Drives one rubber track of a toy tank; 200,000 a year. From the track's middle plane, outward positive, the 2.96 mm shaft has a flat 1.0 mm off its axis from −2.6 mm on and a retaining clip at 5.55 mm, and a fixed bearing boss ends at −7.5 mm. Twelve pads make one turn, at 8.92 mm pitch on a 17.04 mm radius: their middles, 10.2 mm wide, run at radius 15.4, and their rounded edges, 14.6 mm wide overall, reach in to 16.25. A hubcap seats at 7.6 mm with a 28.0 mm spigot, and its three legs, 4.6 mm wide between radii 11.6 and 13.2, hook inward behind a face at −0.6 mm. The wheel carries up to 50 N, and 45 mN m when blocked, and children push on the cap.

The track needs guiding and driving at its edges, so the wheel is a drum of 15.4 mm radius between two toothed rings. The rings start 5.4 mm from the middle, which leaves 0.3 mm beside the pads' 10.2 mm middles. Twelve teeth reach radius 18.3 between the pad edges, with scallops of 5.8 mm radius to receive them.

It is moulded in ABS, with two side splits for the drum between the rings. A 1.2 mm web with six ribs joins hub and drum, and has three slots for the cap's legs. Its inner face is the one they hook behind.

The bore has a flat over 8.1 mm, of which the first 0.35 mm is a lead-in. At 45 mN m the peak pressure on the other 7.75 mm is about 3 × 45 / (7.75 × 1.09²) = 15 MPa, which ABS takes.

The hub runs inward to 0.3 mm from the bearing boss. The small land at the end of the flat places the wheel and takes light pushes on the cap. It bears on only 0.4 mm², so at about 45 MPa the ABS yields there from some 18 N on: a hard push crushes the land until the gap closes, and then goes into the boss. The wheel still drives after that, but has up to 0.3 mm more end play and can rub on the boss.

So the wheel as drawn does not stand children's pushes undamaged. The bore's flat, with its lead-in, must start 0.5 mm further out, at −2.1 mm. The hub then meets the boss after 0.3 mm, while the land is still 0.2 mm clear of the shaft's shoulder, and bears on about 15 mm², where a push of 100 N makes 7 MPa. The flat keeps 7.25 mm, and its peak pressure rises to 3 × 45 / (7.25 × 1.09²) = 16 MPa, which ABS still takes. The wheel then floats 0.35 mm between boss and clip; a side force of 1 N from the track costs about 1 mN m of friction on the boss.

CAD program (FreeCAD, mm):

```python
"""Drive wheel. One of its teeth stands in line with the bore's flat, on +x."""

import FreeCAD as App
import Part
from FreeCAD import Vector
from math import radians, tan

THIN = 1.1
DRAFT = 0.6
UP, DOWN = Vector(0, 0, 1), Vector(0, 0, -1)
TRACK_X = 30.3
TEETH = 12
DRUM_R, RING_R, TOOTH_R = 15.4, 16.2, 18.3
SCALLOP_R = 5.8
RING_Z0, RING_Z1, WHEEL_BACK, WHEEL_FACE = 5.4, 7.0, 7.4, 7.6  # from the track's middle
RIM_R = 14.1
HUB_D, HUB_Z0, HUB_Z1 = 6, -2.6, 5.5
HUB_GAP = 0.3  # between the drive wheel's hub and the gear lid's boss
WHEEL_RIBS = 6
SHAFT_D = 3
SHAFT_FLAT = 1.0
LEGS = 3
LEG_R0 = 12.1
LEG_T = 1.05
LEG_W = 4.6
BARB = 0.5
EAR_T = 1.2
BUSH_L = 4
OUTER_BUSH_Z = 17.8
LID_BOSS_Z = OUTER_BUSH_Z + BUSH_L + 1


def polar(shape, count, start_angle=0):
    """Copies of a shape, evenly spaced around the z axis."""
    return [shape.rotated(Vector(0, 0, 0), UP, start_angle + k * 360 / count) for k in range(count)]


def profile(points):
    """A face in the XZ plane from (x, z) points."""
    corners = [Vector(x, 0, z) for x, z in points]
    return Part.Face(Part.makePolygon(corners + corners[:1]))


def post(at, d, length, way=UP, draft=0.0):
    """A round post or hole of diameter d at its start, which narrows by draft along its way."""
    if draft:
        return Part.makeCone(d / 2, d / 2 - length * tan(radians(draft)), length, at, way)
    return Part.makeCylinder(d / 2, length, at, way)


def mouth(at, d, way=UP, size=0.3):
    """The lead-in chamfer of a hole."""
    return post(at, d + 2 * size, size + 0.05, way, 45)


def wheel_blank(turn):
    """A drum between two toothed rings, on a ribbed web; +z is outward, and the first scallop lies at the angle turn."""
    web, slot = EAR_T / 2, LEG_T + BARB + 0.1
    wheel = profile([
        (0, HUB_Z0), (HUB_D / 2, HUB_Z0), (HUB_D / 2 + 0.05, -web),
        (DRUM_R - THIN - 0.08, -web), (DRUM_R - THIN, -WHEEL_BACK),
        (RING_R - 0.05, -WHEEL_BACK), (RING_R - 0.05, -RING_Z0),
        (DRUM_R, -RING_Z0), (DRUM_R, RING_Z0),
        (RING_R, RING_Z0), (RING_R, WHEEL_FACE),
        (RIM_R + 0.3, WHEEL_FACE), (RIM_R, WHEEL_FACE - 0.3), (RIM_R - 0.1, web),
        (HUB_D / 2 + 0.05, web), (HUB_D / 2, HUB_Z1), (0, HUB_Z1),
    ]).revolve(Vector(0, 0, 0), UP, 360)

    height = RING_Z1 - RING_Z0
    for z in (-RING_Z1, RING_Z0):
        ring = Part.makeCylinder(TOOTH_R, height, Vector(0, 0, z)).rotated(Vector(0, 0, 0), UP, turn)
        scallop = Part.makeCylinder(SCALLOP_R, height, Vector(RING_R + SCALLOP_R - 0.03, 0, z))
        ring = ring.cut(polar(scallop, TEETH, turn))
        ring = ring.cut(Part.makeCylinder(DRUM_R, height, Vector(0, 0, z)))
        wheel = wheel.fuse(ring).removeSplitter()

    # the ribs widen by 1 degree a side toward the web
    low, high = 0.5, 0.5 - HUB_Z0 * tan(radians(1))
    section = Part.Face(Part.makePolygon([
        Vector(2, -low, HUB_Z0), Vector(2, low, HUB_Z0),
        Vector(2, high, 0), Vector(2, -high, 0), Vector(2, -low, HUB_Z0),
    ]))
    rib = section.extrude(Vector(RIM_R + 0.3 - 2, 0, 0))
    wheel = wheel.fuse(polar(rib, WHEEL_RIBS)).removeSplitter()

    # slots for the hubcap's legs
    width = LEG_W + 0.3
    leg_slot = Part.makeBox(slot, width, 2 * web, Vector(LEG_R0 - 0.03, -width / 2, -web))
    return wheel.cut(polar(leg_slot, LEGS, 90))


flat, bore, end = SHAFT_FLAT + 0.05, SHAFT_D + 0.06, LID_BOSS_Z + HUB_GAP - TRACK_X
hub_start = Vector(0, 0, HUB_Z0)
wheel = wheel_blank(180 / TEETH)
# the hub runs on to the gear lid's boss, which takes a push or a fall on the hubcap
wheel = wheel.fuse(post(hub_start, HUB_D, HUB_Z0 - end, DOWN, DRAFT)).removeSplitter()
wheel = wheel.cut(post(hub_start, bore, HUB_Z0 - end, DOWN, -DRAFT))
wheel = wheel.cut(mouth(Vector(0, 0, end), bore + 0.1))
# the flat's lead-in leaves a land, which stops on the shaft's shoulder
behind_flat = profile([
    (-bore, HUB_Z0), (flat + 0.35 / 3, HUB_Z0), (flat, HUB_Z0 + 0.35),
    (flat, HUB_Z1), (-bore, HUB_Z1),
]).extrude(Vector(0, 2 * bore, 0))
behind_flat.translate(Vector(0, -bore, 0))
wheel = wheel.cut(post(hub_start, bore, HUB_Z1 - HUB_Z0).common(behind_flat))

result = wheel.removeSplitter()
Part.show(result)
```
